Each joint of our robot has a hobby servo straddled by a fork. Design the servo's holder, one piece for left and right.

Datum: middle of the servo's length, at shaft height, in the fork's mid-plane; x along the case, y along the shaft towards the horn, z away from the mounting face.

- Servo: case 40.5 x 19.8 mm, from y -19 to 18; ears seat at y 8, holes at x ±24.5, z ±5; shaft at x +10 or -10.
- Fork: inner faces at y ±27. The arm at -y turns on a bearing whose M3 screw, in line with the shaft, needs a support at y -25.3. At hips and knees the fork's end passes 45 mm from the shaft.
- Mounting: M4 holes at x ±24.5, y -0.5 and -10.5, at the hips with a 17 mm hole circle centred at x 0, y -9.5; at the knees only such a circle at x ±8.5, y -1.
- The servo's lead leaves the case at y -15, at the end nearer the shaft.

Loads: 1.47 N m about the shaft, 14 N on the bearing. 3,600 a year.

One sheet can do all of this with three upturned flanges: two tabs for the ears and a wall for the bearing's screw. I use 1.5 mm 5052 aluminium, laser cut and bent.

The tabs stand 0.5 mm off the case ends. Stall torque reaches them as 1,470 / 49 = 30 N a side, in their own plane, where sheet is stiff. Slots beside the tabs relieve the bends.

The wall's outer face is at y -25.3. Behind the servo's bottom that leaves 4.8 mm, enough for an M3 nut and the screw's end. It has a 3.2 mm hole at x +10 and another at -10, so the piece suits either hand. Where the two hole rings meet, their holes merge into a slot.

The base is 2.5 mm below the case, room for M2.5 screw heads. Its far corner is 41 mm from the shaft, inside the fork's sweep at hips and knees.

The model, in FreeCAD:

```python
"""Cradle."""

from math import cos, radians
import FreeCAD as App
import Part
from FreeCAD import Vector

T = 1.5
BEND_R = 1.5  # inside, the least that 5052 takes
CORNER_R = 2
RING_R, RING_BORE = 8.5, 8
SMALL_HOLE = 2.7
M3_HOLE = 3.2
M4_HOLE = 4.3
RING_DIAGONAL = RING_R * cos(radians(45))
CROSS = [(RING_R, 0), (0, RING_R), (-RING_R, 0), (0, -RING_R)]
DIAGONALS = [(i * RING_DIAGONAL, j * RING_DIAGONAL) for i in (1, -1) for j in (1, -1)]
SERVO_W = 19.8
SHAFT_OFFSET = 10  # from the middle of the case
EAR_Y = 8
EAR_PITCH = (49, 10)
FORK_GAP = 1.7  # between the arm and the cradle's wall
U_SPAN = 57
U_IN = U_SPAN / 2 - T
HEAD_ROOM = 2.5  # for screw heads between base and servo
AXIS_H = SERVO_W / 2 + HEAD_ROOM + T
WALL_Y = FORK_GAP - U_IN
WALL_L, WALL_TOP = 45, 11.5
BASE_L, BASE_WING_Y = 57, -17.5
BASE_LIP_Y = 11.5
TAB_X, TAB_TOP, RELIEF_W = 20.75, 10.5, 1.5
BASE_BOLT_Y = (-0.5, -10.5)
BASE_RING_Y = -1  # two rings side by side, a third toward the wall
BASE_BOLTS = [(i * EAR_PITCH[0] / 2, y) for i in (1, -1) for y in BASE_BOLT_Y]
EAR_BOLTS = [(i * EAR_PITCH[0] / 2, j * EAR_PITCH[1] / 2) for i in (1, -1) for j in (1, -1)]


def sized(points, d, u=0, v=0):
    return [(u + a, v + b, d) for a, b in points]


def ring(u=0, v=0, bore=RING_BORE, cross=SMALL_HOLE, diagonal=M3_HOLE):
    return [(u, v, bore), *sized(CROSS, cross, u, v), *sized(DIAGONALS, diagonal, u, v)]


WALL_SLOT_L = 2 * (SHAFT_OFFSET - RING_R) + SMALL_HOLE
CRADLE_WALL = [h for i in (1, -1) for h in ring(i * SHAFT_OFFSET, 0, M3_HOLE) if abs(h[0]) > WALL_SLOT_L / 2]
BASE_RINGS = [(RING_R, BASE_RING_Y), (-RING_R, BASE_RING_Y), (0, BASE_RING_Y - RING_R)]
CRADLE_BASE = sized(BASE_RINGS, RING_BORE) + sized(BASE_BOLTS, M4_HOLE)
CRADLE_BASE += sized(sorted({(u + a, v + b) for u, v in BASE_RINGS for a, b in CROSS}), SMALL_HOLE)


def slot(length, width, position, rotation):
    """Slot through the sheet, along x and up from z = 0 before it is placed."""
    r = width / 2
    c = length / 2 - r
    edges = [
        Part.LineSegment(Vector(-c, -r, 0), Vector(c, -r, 0)).toShape(),
        Part.Arc(Vector(c, -r, 0), Vector(c + r, 0, 0), Vector(c, r, 0)).toShape(),
        Part.LineSegment(Vector(c, r, 0), Vector(-c, r, 0)).toShape(),
        Part.Arc(Vector(-c, r, 0), Vector(-c - r, 0, 0), Vector(-c, -r, 0)).toShape(),
    ]
    solid = Part.Face(Part.Wire(edges)).extrude(Vector(0, 0, T))
    solid.Placement = App.Placement(position, rotation)
    return solid


def flange(x, length, back, under, way, top, t=T, r=BEND_R):
    """A bend with its upright: outside faces at y = back and z = under; the flat leaves toward way."""
    bend_y, bend_z = back + way * (r + t), under + r + t

    def point(y, z):
        return Vector(x, y, z)

    def middle(radius):
        d = radius * cos(radians(45))
        return point(bend_y - way * d, bend_z - d)

    inside = back + way * t
    edges = [
        Part.Arc(point(bend_y, under), middle(r + t), point(back, bend_z)).toShape(),
        Part.LineSegment(point(back, bend_z), point(back, top)).toShape(),
        Part.LineSegment(point(back, top), point(inside, top)).toShape(),
        Part.LineSegment(point(inside, top), point(inside, bend_z)).toShape(),
        Part.Arc(point(inside, bend_z), middle(r), point(bend_y, under + t)).toShape(),
        Part.LineSegment(point(bend_y, under + t), point(bend_y, under)).toShape(),
    ]
    return Part.Face(Part.Wire(edges)).extrude(Vector(length, 0, 0))


def make_cradle():
    wall_bend, tab_bend = WALL_Y + T + BEND_R, EAR_Y - T - BEND_R
    lip_x = TAB_X - RELIEF_W

    # base
    wings = Part.makeBox(BASE_L, tab_bend - BASE_WING_Y, T, Vector(-BASE_L / 2, BASE_WING_Y, -AXIS_H))
    neck = Part.makeBox(WALL_L, BASE_WING_Y - wall_bend, T, Vector(-WALL_L / 2, wall_bend, -AXIS_H))
    lip = Part.makeBox(2 * lip_x, BASE_LIP_Y - tab_bend, T, Vector(-lip_x, tab_bend, -AXIS_H))
    cradle = wings.multiFuse([neck, lip]).removeSplitter()
    corners = [
        e for e in cradle.Edges
        if e.BoundBox.ZLength > T / 2
        and (abs(e.CenterOfMass.y - BASE_WING_Y) < 0.01 or abs(e.CenterOfMass.y - BASE_LIP_Y) < 0.01)
    ]
    cradle = cradle.makeFillet(CORNER_R, corners)

    # bend reliefs
    upright = App.Rotation(Vector(0, 0, 1), 90)
    cradle = cradle.cut([
        slot(2 * RELIEF_W, RELIEF_W, Vector(i * (TAB_X - RELIEF_W / 2), tab_bend, -AXIS_H), upright)
        for i in (1, -1)
    ])

    # wall and tabs
    flanges = [flange(-WALL_L / 2, WALL_L, WALL_Y, -AXIS_H, 1, WALL_TOP)]
    for x in (TAB_X, -BASE_L / 2):
        flanges.append(flange(x, BASE_L / 2 - TAB_X, EAR_Y, -AXIS_H, -1, TAB_TOP))
    cradle = cradle.multiFuse(flanges).removeSplitter()
    corners = [
        e for e in cradle.Edges
        if abs(e.Length - T) < 0.01
        and (abs(e.CenterOfMass.z - WALL_TOP) < 0.01 or abs(e.CenterOfMass.z - TAB_TOP) < 0.01)
    ]
    cradle = cradle.makeFillet(CORNER_R, corners)

    # holes
    along_y = Vector(0, 1, 0)
    holes = [Part.makeCylinder(d / 2, T, Vector(u, v, -AXIS_H)) for u, v, d in CRADLE_BASE]
    holes += [Part.makeCylinder(d / 2, T, Vector(u, WALL_Y, v), along_y) for u, v, d in CRADLE_WALL]
    holes.append(slot(WALL_SLOT_L, SMALL_HOLE, Vector(0, WALL_Y, 0), App.Rotation(Vector(1, 0, 0), -90)))
    holes += [Part.makeCylinder(d / 2, T, Vector(u, EAR_Y - T, v), along_y) for u, v, d in sized(EAR_BOLTS, M4_HOLE)]
    return cradle.cut(holes).removeSplitter()


result = make_cradle()
Part.show(result)
```
